- Covers the battery of a walking frame and carries its fuse. It opens without tools.
- Datum: the middle of the case's rim, with x along the case, y toward the patient and z up.
- Case: 118 x 75 mm outside, with 2 mm end walls. Each end wall has a window at y = -33.5 to -16.5, z = -21 to -16.
- Each end wall also has a finger notch, 26 mm wide and 26 mm deep at y = 0, to be covered.
- The battery's top lies at z = -1. Its posts, at x = ±48, y = 27 and 10 mm square, must stay in reach.
- Fuse holder: 10 mm across and 32 mm long, with a 1.6 mm wire from each end.
- A leg leans over the back: nothing may lie behind y = -35.5.
- Indoor use, opened now and then.
- Yearly need: 1.

The posts must stay open and the leg limits the back, so the lid is a strip 51 mm wide, from y = -35 to 16. It is 2.6 mm thick.

A flap at each end hangs 29 mm down, which hides the 26 mm notch. Each flap has a barb 16 mm wide that reaches 1.3 mm into the wall's window, with 0.2 mm of lift play. Below the barb, a tab flares out by 3.5 mm for a fingertip. Pulling it frees the barb.

The fuse holder snaps into an open ring on top. The ring's bore is 9.92 mm, so it grips the 10 mm body lightly, and its mouth is 8.6 mm wide. A forked stop beyond each end leaves 0.3 mm of play. The wires leave through the forks' 2 mm slots, so a tug on a wire can't pull the holder out lengthwise.

It is sintered from PA12 lying on its side. The flaps then bend along the layers, not across them, where they would split first.

The part in CadQuery (millimetres):

```python
"""Battery lid. Covers all but the strip with the posts; a flap at each end hides the finger notch and snaps into the case.
The origin is the middle of the lid's underside, at y = -9.5 from the middle of the case's rim."""

import cadquery as cq

BATTERY_L = 113
BATTERY_W = 70
CASE_WALL = 2
CASE_PLAY = 0.5
CASE_L = BATTERY_L + 2 * (CASE_WALL + CASE_PLAY)
LID_W, LID_T, LID_EDGE, LID_FLAP_L, LID_PLAY = 51, 2.6, 1, 29, 0.2
BARB, BARB_W, BARB_H, BARB_LAND, BARB_Y, BARB_DOWN = 1.5, 16, 4.5, 0.8, -25, 16
TAB_L, TAB_FLARE = 5, 3.5  # for a fingertip, under each barb
FUSE_D, FUSE_L, FUSE_X, FUSE_Y, FUSE_UP = 10, 32, -2, 9.5, 8
CLIP_BORE, CLIP_D, CLIP_W, CLIP_MOUTH = FUSE_D - 0.08, FUSE_D + 2.6, 10, FUSE_D - 1.4
STOP_T, STOP_W, STOP_H, STOP_SLOT, STOP_PLAY = 2, 8, 10, 2, 0.3  # a fork at each end of the fuse holder
BASE = (True, True, False)
LID_Y = (LID_W - BATTERY_W) / 2

inner, catch = CASE_L / 2 + LID_PLAY, -BARB_DOWN - LID_PLAY
outer = inner + LID_T
lid = (
    cq.Workplane("XZ")
    .polyline([(0, 0), (inner, 0), (inner, -LID_FLAP_L), (outer, -LID_FLAP_L), (outer, LID_T - LID_EDGE), (outer - LID_EDGE, LID_T), (0, LID_T)])
    .close()
    .extrude(LID_W / 2, both=True)
)
snap = (  # barb and finger tab
    cq.Workplane("XZ")
    .workplane(offset=LID_Y - BARB_Y)
    .polyline([(inner, catch), (inner - BARB, catch), (inner - BARB, catch - BARB_LAND), (inner, catch - BARB_H)])
    .close()
    .polyline([(inner, -LID_FLAP_L), (inner + TAB_FLARE, -LID_FLAP_L - TAB_L), (outer + TAB_FLARE, -LID_FLAP_L - TAB_L), (outer, -LID_FLAP_L)])
    .close()
    .extrude(BARB_W / 2, both=True)
)
lid = lid.union(snap).mirror("YZ", union=True)

fuse = (FUSE_X, FUSE_Y - LID_Y, FUSE_UP)
clip = (  # clip for the fuse holder
    cq.Workplane("YZ", origin=fuse)
    .circle(CLIP_D / 2)
    .circle(CLIP_BORE / 2)
    .extrude(CLIP_W / 2, both=True)
    .cut(cq.Workplane(origin=fuse).box(CLIP_W, CLIP_MOUTH, CLIP_D, centered=BASE))
)

stop_pitch = FUSE_L + 2 * STOP_PLAY + STOP_T
stops = (
    cq.Workplane(origin=(FUSE_X, FUSE_Y - LID_Y, 0))
    .rarray(stop_pitch, 1, 2, 1)
    .box(STOP_T, STOP_W, STOP_H, centered=BASE)
)
slots = (
    cq.Workplane(origin=(FUSE_X, FUSE_Y - LID_Y, FUSE_UP - STOP_SLOT / 2))
    .rarray(stop_pitch, 1, 2, 1)
    .box(STOP_T, STOP_SLOT, STOP_H, centered=BASE)
)

result = lid.union(clip).union(stops.cut(slots))
```
